Eight cast frames of a 3,200 mm sheet brake need tying together at the back, in line and 410 mm apart. This part does that, and it is also what people hold when they carry the brake. The brake weighs about 75 kg, so half of it puts some 370 N here.

Measure x from the middle of the length. Frames stand at x = ±205, ±615, ±1,025 and ±1,435. Each has a square seat that bears on the part's top and front faces, with a 4 mm radius in its inner corner. Its foot is 5 mm thick, with 6.6 mm holes for M6 bolts 38 mm either side of the frame's middle, 23 mm behind the front face.

At x = ±900 the part lies on the stand, under clamps made for a height of 46 mm. Accessories need a 25 mm hole from front to back at x = ±1,560. Expect rain, and 2,000 a year.

A straight bar with one section over 3.2 m suits extrusion, here in 6061, which stands rain unpainted. Drilling and tapping in a jig then set the frames' spacing.

The section is a 46 mm square tube, as high as the stand's clamps require. It gives the frames a flat top and front to seat on. Its corners have 5 mm radius, so they clear the 4 mm radius inside the frames' seats and leave no sharp edge for the hands.

The wall is 3 mm, which would hold only three turns of an M6 thread. A pad 12 mm wide therefore thickens the top to 7 mm along the middle, where all 16 bolts go. This costs less weight than a thicker wall all round, and needs no inserts. The bottom has the same pad.

The two 25 mm accessory holes go through the front and rear walls, 40 mm from the ends and clear of the frames' feet.

The part in FreeCAD (millimetres):

```python
"""Rear rail. It ties the frames' heels together, and is the grip for carrying."""

import FreeCAD as App
import Part
from FreeCAD import Vector

LENGTH = 3200
M6 = 6
FRAME_COUNT, FRAME_PITCH = 8, 410
FRAME_X = [(i - (FRAME_COUNT - 1) / 2) * FRAME_PITCH for i in range(FRAME_COUNT)]
FOOT_BOLT_X = 38
RAIL_SIZE, RAIL_WALL, RAIL_CORNER = 46, 3, 5
RAIL_PAD, RAIL_PAD_WIDTH, RAIL_FILLET = 7, 12, 1.5
RAIL_PORT_X, RAIL_PORT_D = 1560, 25
SIDES = (-1, 1)
DOWN = Vector(0, 0, -1)
REAR = Vector(0, 1, 0)


def rounded_bar(width, height, radius, z=0):
    """Bar along x, centred at height z, with its long edges rounded."""
    bar = Part.makeBox(LENGTH, width, height, Vector(-LENGTH / 2, -width / 2, z - height / 2))
    return bar.makeFillet(radius, [e for e in bar.Edges if abs(e.Length - LENGTH) < 0.01])


def rail_tube():
    """Square tube with a pad for the threads inside its top and bottom walls."""
    inside = RAIL_SIZE - 2 * RAIL_WALL
    cavity = rounded_bar(inside, inside, RAIL_FILLET)
    for side in SIDES:
        z = side * (RAIL_SIZE - RAIL_PAD) / 2
        cavity = cavity.cut(rounded_bar(RAIL_PAD_WIDTH, RAIL_PAD, RAIL_FILLET, z))
    return rounded_bar(RAIL_SIZE, RAIL_SIZE, RAIL_CORNER).cut(cavity)


holes = [
    Part.makeCylinder(M6 / 2, RAIL_PAD + 1, Vector(x + side * FOOT_BOLT_X, 0, RAIL_SIZE / 2), DOWN)
    for x in FRAME_X
    for side in SIDES
]
holes += [
    Part.makeCylinder(RAIL_PORT_D / 2, RAIL_SIZE, Vector(side * RAIL_PORT_X, -RAIL_SIZE / 2, 0), REAR)
    for side in SIDES
]

result = rail_tube().cut(holes).removeSplitter()
Part.show(result)
```
